Please design the sleeve that ties a wheel carrier to its coil spring and ends the wheel's travel both ways. 160 a year.

Zero is the carrier's top face, z up, all on one axis. The carrier has a 24 mm bore, 27 deep, open below. A fixed 16 mm rod passes through everything, and your part must never touch it; another guide holds the carrier in line, so 0.7 mm of room is enough.

The spring stands above the carrier, 32 mm outside and 24.8 inside, with its lower end at about z 3. It must not rub on your part.

Two fixed polyurethane rings sit round the rod. The lower one has its top at z -49, and is 24 across. The upper has its underside at z 107, and is 23 across. From rest the wheel may drop 6 mm and rise 40.

The spring gives up to 340 N, the upper ring up to 1,000 N. Grit and water get in.

The stops set the length. The lower end must meet its ring after 6 mm, so it lies at -43; the upper end meets its ring after 40, so it lies at 67. That makes 110 mm.

An 18 mm bore leaves 1 mm all round the rod. Above the carrier the outside is 23 mm, which clears the spring's coils by 0.9 mm and matches the upper ring. The wall is then 2.5 mm, and its end face, 140 mm² within a 0.3 mm chamfer, takes 1,000 N at about 7 MPa.

Below, the sleeve is 24.06 mm across and is pressed into the carrier's bore. A flange, 32 across and 3 thick, lands on the carrier's top. It seats the spring and passes the loads of spring and upper ring straight into the carrier, so the press fit has to hold only against the lower ring.

I turn it from 7075 bar, drilled from both ends because it is long and thin, and hard anodise it against grit, with the press seat masked.

The part in OpenSCAD (millimetres):

```openscad
// Slide sleeve. Pressed into the carrier; its flange seats the spring, and its ends meet the stops. The carrier's top face, the brief's zero, is z = 182 here.

$fn = 96;

CARRIER_Z = 139;
LOBE_Z = 182;
// it stands clear of the spring's coils and of the rod
SLIDE_L = 110;
SLIDE_D = 23;
SLIDE_SEAT = 24;
SLIDE_BORE = 18;
SLIDE_FLANGE_T = 3;
SPRING_D = 32;
LEAD_IN = 0.5;

SPRING_SEAT_Z = LOBE_Z + SLIDE_FLANGE_T;
SLIDE_TOP = CARRIER_Z + SLIDE_L;

fit = SLIDE_SEAT / 2 + 0.03;
r = SLIDE_D / 2;
bore = SLIDE_BORE / 2;

outside = [
    [fit - LEAD_IN, CARRIER_Z],
    [fit, CARRIER_Z + LEAD_IN],
    [fit, LOBE_Z],
    [SPRING_D / 2, LOBE_Z],
    [SPRING_D / 2, SPRING_SEAT_Z],
    [r, SPRING_SEAT_Z],
    [r, SLIDE_TOP - 0.3],
    [r - 0.3, SLIDE_TOP]
];

rotate_extrude()
    polygon(concat(outside, [[bore, SLIDE_TOP], [bore, CARRIER_Z]]));
```
